Needed: 20,000 seals a year between a servo motor's flat housing top and the plastic hood over its power connection. Datum is midway between the hood's two screws; y points to the rear.

1. The hood's foot is 24 x 20. It stands on fixed stops that leave a gap of 0.8.
2. A bead under the hood, 0.8 wide and 0.2 high, does the sealing. It runs 4.2 to 5.0 from the middle beside the screws, and 8.8 to 9.6 from it at the rear.
3. The stops are round sleeves, 3.7 across, at x ±7.5.
4. A cable grommet, 10 wide, stands on the gasket and reaches 2 in front of the foot.
5. A plug of 7.6 x 3.2 passes through at the datum.
6. An earth screw with a 5.5 toothed washer at (2.5, 5.5) must touch bare housing.
7. Splashes and oil mist, IP65.

The gap is constant and the sealing faces are flat, so a plain sheet is enough: NBR for the oil, cut on a steel-rule die.

At 0.8 mm thick the sheet just fills the gap, and the 0.2 mm bead squeezes it by a quarter. The hood loads only the bead's narrow line, which keeps the force on the plastic low.

The outline follows the foot, with a tongue 10 mm wide and 2 mm long in front, so the grommet stands on rubber over its whole length.

One window serves plug and earth screw. Round the plug it is 8.2 mm wide, which stays just inside the bead at 4.2 mm from the middle. Towards the rear it widens to 11.1 mm, so the toothed washer has 0.3 mm of room and bites on metal. It ends at 8.5 mm, again inside the bead. The 3.9 mm holes clear the sleeves by 0.1 mm all round.

The model, in CadQuery:

```python
"""Hood gasket."""

import cadquery as cq

PLUG_WINDOW_W = 8.2
PLUG_WINDOW_L = 4.6
EARTH_X = 6.5
HOOD_X = 4
GASKET_T, GASKET_HOLE_D = 0.8, 3.9
HOOD_FOOT_W = 24
HOOD_L = 20
HOOD_EDGE_R = 0.5
HOOD_WALL = 1.5
NOSE_W = 10
NOSE_L = 2
HOOD_SCREW_AT = 7.5
LOCK_WASHER_D = 5.5


def mirrored(half):
    """A whole outline from its half at positive x."""
    return [*half, *[(-x, y) for x, y in half[::-1]]]


def gasket_corners():
    x, y, nose = HOOD_FOOT_W / 2, HOOD_L / 2, NOSE_W / 2
    return mirrored([(nose, -y - NOSE_L), (nose, -y), (x, -y), (x, y)])


def gasket_window():
    """Narrow round the phase plug, wide round the earth lug."""
    plug, lug, y, back = PLUG_WINDOW_W / 2, EARTH_X - HOOD_X + LOCK_WASHER_D / 2 + 0.3, PLUG_WINDOW_L / 2, HOOD_L / 2 - HOOD_WALL
    return mirrored([(plug, -y), (plug, y), (lug, y + lug - plug), (lug, back)])


window = (
    cq.Workplane("XY")
    .polyline(gasket_window())
    .close()
    .extrude(GASKET_T)
    .edges("|Z")
    .fillet(1)
)

gasket = (
    cq.Workplane("XY")
    .polyline(gasket_corners())
    .close()
    .extrude(GASKET_T)
    .edges("|Z")
    .fillet(HOOD_EDGE_R)
    .cut(window)
    .faces(">Z")
    .workplane(origin=(0, 0, 0))
    .pushPoints([(-HOOD_SCREW_AT, 0), (HOOD_SCREW_AT, 0)])
    .hole(GASKET_HOLE_D)
)

result = gasket
```
